- Front top cover of a floor sweeper, over its electronics. Dealers lift it off often, without tools.
- Datum: floor under the drive axle; x left, y rearward, z up, in mm.
- Sits over the shell's flange, a slope from y −520, z 505 to y −280, z 582. The flange has slots 5.5 × 7.5 at (±180, −455) and (±206, −345), each pointing at their common middle, for snap studs.
- Rear neighbour: the deck's front edge at y −251, with a 3 mm foam strip.
- A lidar pedestal stands through it at the rear: 150 wide at y −330, about 170 at y −253.
- Two light diffusers, 203 × 16 with round ends, lie flush in the top; end centres at (±185, −318) and (±155, −495).
- 0 to 40 °C, dry.
- Annual need: 1,000.

A cover that comes off often should have no loose screws. Four bosses, 10 mm across, each take an insert and a snap stud, and the studs click into the shell's slots.

I mould it in ABS with 3 mm walls, pulled square to the flange's slope instead of upright. All four bosses then stand square to the flange, leave the mould in that one pull, and bring the studs straight into their slots.

Only the bosses rest on the flange. The skin ends 2 mm above it, so there is an even seam all round, but for the two finger gaps, and a warped edge can't hold the hood off its studs. The rear edge stops at y −253, 2 mm from the deck, which squeezes the foam.

A notch, open to the rear, clears the pedestal by about 5 mm. The two light slots are 203.4 × 16.4 mm, 0.2 mm clear of the diffusers. A shallow dish, 10.6 mm at its deepest, lies between them.

Fingers find no hold in the 2 mm seam or in the 5 mm gap at the pedestal: a fingertip needs about 12 mm. So the lower edge of each side has a finger gap midway between its two bosses, 80 mm long and 12 mm high, which opens 14 mm above the flange for the fingertips. That is as high as it can go under the top skin. Its ends are drafted, so it leaves the mould in the same pull.

CAD program (CadQuery, mm):

```python
"""Hood, in the axes of its mould: the origin is the upper end of the flange's slope, (0, -280, 582) from the brief's datum, and z stands square to the flange, 17.8 degrees forward of upright."""

import math
import cadquery as cq

COVER_WALL = 3
SEAM = 2
FLANK_STATIONS = (-400, -280, -100, 100)
BODY_ROWS = [
    (20, -556, (268, -488, 14), (288, 297, 299, 295), (270, 226, 75), 290),
    (140, -567, (251, -503, 14), (279, 292, 294, 290), (267, 240, 75), 303),
    (260, -580, (229, -519, 16), (264, 284, 288, 285), (264, 249, 70), 311),
    (380, -594, (206, -539, 28), (246, 273, 281, 279), (262, 251, 58), 313),
    (500, -593, (172, -568, 56), (222, 256, 270, 266), (245, 233, 38), 300),
    (630, -548, (134, -530, 66), (180, 217, 230, 226), (206, 207, 40), 276),
]
BROW, HOOD_FOOT, RIDGE, TAIL_TOP = (-640, 498), (-520, 505), (-280, 582), (340, 530)
SEAM_LINE = [BROW, (*HOOD_FOOT, 150), (*RIDGE, 250), TAIL_TOP]
CROWN_LINE = [(-640, 509), (-545, 519, 120), (-245, 609, 140), (-20, 620, 1400), (215, 591, 600), (340, 566)]
HOOD_SPLIT_Y = -252
NOTCH = [(0, -336, 300), (81, -332, 24), (94, -229, 22)]
STRIP_ENDS, STRIP_W = ((185, -318), (155, -495)), 16
DISH_RIM, DISH_DEPTH, DISH_LOW, DISH_REAR = ((132, -560), (172, -318)), 9, -508, -325
HOOD_SCREWS = [(180, -455), (206, -345)]
FINGER_GAP = (80, 14)  # length, height above the flange
X, Z = cq.Vector(1, 0, 0), cq.Vector(0, 0, 1)
SIDES = (1, -1)


def cos(a):
    return math.cos(math.radians(a))


def tan(a):
    return math.tan(math.radians(a))


def on_line(a, b, u):
    """The second coordinate of the line through a and b, where the first is u."""
    return a[1] + (b[1] - a[1]) * (u - a[0]) / (b[0] - a[0])


def both(half):
    """A symmetric list of corners from those at x >= 0."""
    return [*half, *((-p[0], *p[1:]) for p in reversed(half) if p[0])]


def outline(plane, level, corners, inset=0):
    """A closed wire from corners (u, v) or (u, v, radius), drawn in by inset."""
    points = [cq.Vector(c[0], c[1]) for c in corners]
    sense = math.copysign(1, sum(a.cross(b).z for a, b in zip(points, points[1:] + points[:1])))
    stops = []
    for k, corner in enumerate(corners):
        come = (points[k] - points[k - 1]).normalized()
        go = (points[(k + 1) % len(points)] - points[k]).normalized()
        turn = math.atan2(come.cross(go).z, come.dot(go))
        point = points[k] + Z.cross(come + go) * (sense * inset / (1 + come.dot(go)))
        r = corner[2] - inset * math.copysign(1, turn * sense) if len(corner) > 2 and corner[2] else 0
        if r < 0.01 or abs(turn) < 1e-6:
            stops.append([point])
        else:
            reach = r * math.tan(abs(turn) / 2)
            middle = point + (go - come).normalized() * (math.hypot(r, reach) - r)
            stops.append([point - come * reach, middle, point + go * reach])
    wire = cq.Workplane(plane).workplane(offset=level).moveTo(stops[0][0].x, stops[0][0].y)
    for stop, following in zip(stops, stops[1:] + stops[:1]):
        if len(stop) == 3:
            wire = wire.threePointArc((stop[1].x, stop[1].y), (stop[2].x, stop[2].y))
        if (following[0] - stop[-1]).Length > 1e-6:
            wire = wire.lineTo(following[0].x, following[0].y)
    return wire.close()


def pad(plane, corners, start, end, inset=0):
    """Extrudes an outline between two levels."""
    return outline(plane, start, corners, inset).extrude(end - start)


def taper(plane, *sections):
    """A ruled loft through sections (level, corners, inset)."""
    wires = [outline(plane, level, corners, inset).val() for level, corners, inset in sections]
    return cq.Workplane(obj=cq.Solid.makeLoft(wires, True))


def top(y):
    """The height of the hood's top face."""
    return on_line(CROWN_LINE[1], CROWN_LINE[2], y)


def on_hood(x, y):
    """A point on the hood's top face."""
    return cq.Vector(x, y, top(y))


HOOD_SLOPE = math.degrees(math.atan2(RIDGE[1] - HOOD_FOOT[1], RIDGE[0] - HOOD_FOOT[0]))
CROWN_SLOPE = math.degrees(math.atan2(CROWN_LINE[2][1] - CROWN_LINE[1][1], CROWN_LINE[2][0] - CROWN_LINE[1][0]))
HOOD = cq.Plane(cq.Vector(0, *RIDGE), X, cq.Vector(0, -tan(HOOD_SLOPE), 1))  # z = 0 is the shell's flange under the hood
RIM = cq.Plane(on_hood(0, 0), X, cq.Vector(0, -tan(CROWN_SLOPE), 1))


def strip_place(side):
    (x0, y0), (x1, y1) = STRIP_ENDS
    a, b = on_hood(side * x0, y0), on_hood(side * x1, y1)
    return cq.Plane((a + b) * 0.5, b - a, RIM.zDir)


STRIP_L = round((on_hood(*STRIP_ENDS[0]) - on_hood(*STRIP_ENDS[1])).Length) + STRIP_W
HOOD_BOSSES = [(s * x, (y - RIDGE[0]) / cos(HOOD_SLOPE)) for x, y in HOOD_SCREWS for s in SIDES]


def corner_touch(flank, end, tip, r):
    """Where a corner's fillet touches the flank, as a fraction of its length, and the arc from the tip."""
    corner = flank.positionAt(end)
    rise = corner.y - tip.y
    radius = (corner.x**2 + rise**2) / (2 * rise)
    center = tip + cq.Vector(0, radius, 0)
    outer, inner = end, 0.5
    for _ in range(40):
        u = (outer + inner) / 2
        middle = flank.positionAt(u) + Z.cross(flank.tangentAt(u)) * r
        if (middle - center).Length > abs(radius) - r:
            outer = u
        else:
            inner = u
    return u, center + (middle - center).normalized() * abs(radius)


def body_plan(row):
    """Points and tangents along the five curves of one side of a row: nose, corner, flank, corner, tail."""
    z, nose, (fx, fy, fr), widths, (rx, ry, rr), tail = row
    nose, tail = cq.Vector(0, nose, 0), cq.Vector(0, tail, 0)
    flank = cq.Edge.makeSpline(
        [cq.Vector(x, y, 0) for x, y in ((fx, fy), *zip(widths, FLANK_STATIONS), (rx, ry))]
    )
    start, front = corner_touch(flank, 0, nose, fr)
    end, rear = corner_touch(flank, 1, tail, rr)
    nose_arc = cq.Edge.makeTangentArc(nose, X, front)
    front_arc = cq.Edge.makeTangentArc(front, nose_arc.tangentAt(1), flank.positionAt(start))
    rear_arc = cq.Edge.makeTangentArc(flank.positionAt(end), flank.tangentAt(end), rear)
    tail_arc = cq.Edge.makeTangentArc(tail, X, rear)
    runs, tangents = [], []
    for e, u0, u1, n in (
        (nose_arc, 0, 1, 4),
        (front_arc, 0, 1, 4),
        (flank, start, end, 12),
        (rear_arc, 0, 1, 4),
        (tail_arc, 1, 0, 4),
    ):
        stations = [u0 + (u1 - u0) * k / n for k in range(n + 1)]
        runs.append([e.positionAt(u) + Z * z for u in stations])
        tangents.append([e.tangentAt(u) * math.copysign(1, u1 - u0) for u in stations])
    return runs, tangents


def flip(v):
    return cq.Vector(-v.x, v.y, v.z)


def hull(wall=0):
    """The body's smooth form, lofted through its rows and drawn in by wall."""
    plans, wires = [body_plan(row) for row in BODY_ROWS], []
    for k, (runs, tangents) in enumerate(plans):
        near = min(max(k, 1), len(plans) - 2)
        curves = []
        for i, (run, ways) in enumerate(zip(runs, tangents)):
            points = []
            for j, (point, way) in enumerate(zip(run, ways)):
                below, middle, above = (plans[n][0][i][j] for n in (near - 1, near, near + 1))
                rise = (above - below) * 0.5 + (above + below - middle * 2) * (k - near)
                inward = Z.cross(way)
                points.append(point + inward * (wall * math.hypot(1, rise.dot(inward) / rise.z)))
            length = sum((b - a).Length for a, b in zip(points, points[1:]))
            curves.append((points, [ways[0] * length, ways[-1] * length]))
        curves += [
            ([flip(p) for p in points[::-1]], [flip(w) * -1 for w in ends[::-1]])
            for points, ends in curves[::-1]
        ]
        wires.append(
            cq.Wire.assembleEdges(
                [
                    cq.Edge.makeSpline(
                        points,
                        tangents=ends,
                        parameters=[n / (len(points) - 1) for n in range(len(points))],
                        scale=False,
                    )
                    for points, ends in curves
                ]
            )
        )
    return cq.Workplane(obj=cq.Solid.makeLoft(wires))


def under(line):
    """Corners of all that lies under a side line."""
    return [*line, (line[-1][0], 300), (line[0][0], 300)]


def crown(wall=0):
    """What stands on the shell: the hull under the crown line."""
    body = hull(wall).intersect(pad("YZ", under(CROWN_LINE), -340, 340, wall))
    if not wall:
        body = (
            body.faces("%BSPLINE")
            .edges()
            .filter(lambda e: min(v.Z for v in e.Vertices()) > 505)
            .fillet(4)
        )
    return body


def hood_body(wall=0):
    plan = both([(on_line(DISH_RIM[0][::-1], DISH_RIM[1][::-1], y), y) for y in (-620, -280)])
    local = [(x, y / cos(CROWN_SLOPE)) for x, y in plan]
    side = [
        (-610, 522),
        (DISH_LOW, top(DISH_LOW) - DISH_DEPTH - 3, 90),
        (DISH_REAR + 30, top(DISH_REAR + 30) + 1.5),
        (DISH_REAR + 30, 640),
        (-610, 640),
    ]
    dish = taper(
        RIM, (-20 - wall, local, 30 - 0.3 * wall), (20 - wall, local, -30 - 0.3 * wall)
    ).intersect(pad("YZ", side, -250, 250, -wall))
    return crown(wall).cut(dish)


skin = (
    hood_body()
    .cut(hood_body(COVER_WALL))
    .cut(pad("YZ", under(SEAM_LINE), -340, 340, -SEAM))
    .cut(
        cq.Workplane("XY", origin=(0, HOOD_SPLIT_Y - SEAM / 2, 300))
        .box(680, 700, 400, centered=(True, False, False))
    )
)
for s in SIDES:
    skin = skin.cut(
        cq.Workplane(strip_place(s))
        .workplane(offset=-5)
        .slot2D(STRIP_L + 0.4, STRIP_W + 0.4)
        .extrude(7)
    )

hood = skin.translate((0, -RIDGE[0], -RIDGE[1])).rotate((0, 0, 0), (1, 0, 0), -HOOD_SLOPE)
notch = [(HOOD.toLocalCoords(on_hood(x, y)), r) for x, y, r in both(NOTCH)]
notch = [(p.x, p.y, r) for p, r in notch]
hood = hood.cut(taper("XY", (10, notch, 0.5), (50, notch, -1.5)))

# A finger gap in the lower edge of each side, midway between its bosses, with drafted ends
length, high = FINGER_GAP
middle = sum(y for x, y in HOOD_BOSSES) / len(HOOD_BOSSES)
gap = [(middle + y, z, r) for y, z, r in both([(length / 2, 0, 0), (length / 2 - 1, high, 5)])]
for s in SIDES:
    hood = hood.cut(pad("YZ", gap, s * 180, s * 260))  # from outside the dish and its floor

# Drafted screw bosses, each with a cored pilot hole
for x, y in HOOD_BOSSES:
    height = -RIM.toLocalCoords(HOOD.toWorldCoords((x, y, 0))).z
    tall, deep = height - 1.5, height - 3
    foot = cq.Vector(x, y, 0)
    boss = cq.Solid.makeCone(5, 5 + tall * tan(0.6), tall, foot, Z)
    pilot = cq.Solid.makeCone(3, 3 - deep * tan(0.55), deep, foot, Z)
    hood = hood.union(cq.Workplane(obj=boss)).cut(cq.Workplane(obj=pilot))

result = hood
```
